A welding robot's cables enter its cast base through a tunnel at the back. This part shuts the tunnel and carries the two clamping frames that hold the cables. Sizes are in mm; y is measured across from the base's middle, z up from the floor.

- The tunnel's mouth is up to 204 wide and runs from the floor up to z 122. Around it the base's milled back has M5 threads at y ±109, z 26, 74 and 122.
- A sheet floor behind the base has its top at z 14. It belongs to the connector box, which this part shuts off from the tunnel; the 12 below the sheet stay open, like the base's underside. Stay within y ±122 and below z 150.
- Frame one is centred at y -46, z 58. It needs a clear opening of 67 × 42 and M5 screws at ±44.75 across, ±16 up.
- Frame two is centred at y 56, z 62. It needs 46 × 42 and M5 screws at ±34, ±16.
- Both frames are screwed on from behind; nobody can reach into the tunnel.
- Dusty welding shop, 400 a year.

The part has to close an opening and hold two frames from one side only. A flat plate does both, so I laser cut it from 4 mm S235 and paint it.

It measures 232 × 117.8 mm. That laps the tunnel by 14 mm at each side and 10 mm at the top, while the lower edge stays 0.2 mm above the sheet floor. Six 5.5 mm holes take the M5 screws into the base.

Since no nut can be held inside the tunnel, the eight frame screws go into threads in the plate itself. Its 4 mm gives M5 five turns, which thinner sheet wouldn't. The windows are 67.5 × 42 and 46 × 42 mm with 3 mm corners, and 45 mm of plate stays between them.

The part in FreeCAD (millimetres):

```python
"""Bulkhead, drawn lying flat: x here is the brief's y, y is its z, and the face at z = 4 lies on the base."""

import FreeCAD as App
import Part
from FreeCAD import Vector

CLEAR = {3: 3.4, 4: 4.5, 5: 5.5, 6: 6.6, 8: 9, 10: 11, 12: 13.5}
FRAMES = {"Robot cable frame": ((-46, 58), [("J1 power", 11), ("J2 power", 11), ("arm power", 14), ("J1 encoder", 7), ("J2 encoder", 7), ("arm signal", 10)]),
          "Welding cable frame": ((56, 62), [("spare", 0), ("feeder", 8), ("gas", 6), ("weld", 16)])}
WAY_PITCH = 21.5
BASE_FRAMES = ("Robot cable frame", "Welding cable frame")
BULKHEAD, BULKHEAD_SCREWS = (116, 14.2, 132, 4), [(y, z) for y in (-109, 109) for z in (26, 74, 122)]  # shuts the tunnel: half width, z from, z to, thickness


def oblong(u0, u1, v0, v1, r, t):
    """A block of thickness t on z = 0, its upright edges rounded by r."""
    block = Part.makeBox(u1 - u0, v1 - v0, t, Vector(u0, v0, 0))
    return block.makeFillet(r, [e for e in block.Edges if e.BoundBox.ZLength > t / 2])


def moved(points, by):
    return [(p[0] + by[0], p[1] + by[1]) for p in points]


def corners_of(centre, size):
    return [(centre[0] + x * size[0] / 2, centre[1] + y * size[1] / 2) for x in (-1, 1) for y in (-1, 1)]


def frame_sizes(name, t):
    """Window and screws of a cable frame, about its middle."""
    row = len(FRAMES[name][1]) / 2 * WAY_PITCH
    return oblong(-row / 2 - 1.5, row / 2 + 1.5, -21, 21, 3, t), corners_of((0, 0), (row + 25, 32))


half, low, high, t = BULKHEAD
holes = [(BULKHEAD_SCREWS, CLEAR[5])]
cutters = []
for name in BASE_FRAMES:
    middle = FRAMES[name][0]
    window, screws = frame_sizes(name, t)
    cutters.append(window.translated(Vector(*middle, 0)))
    holes.append((moved(screws, middle), 5))

for places, d in holes:
    cutters += [Part.makeCylinder(d / 2, t, Vector(*p, 0)) for p in places]

result = oblong(-half, half, low, high, 3, t).cut(cutters)
Part.show(result)
```
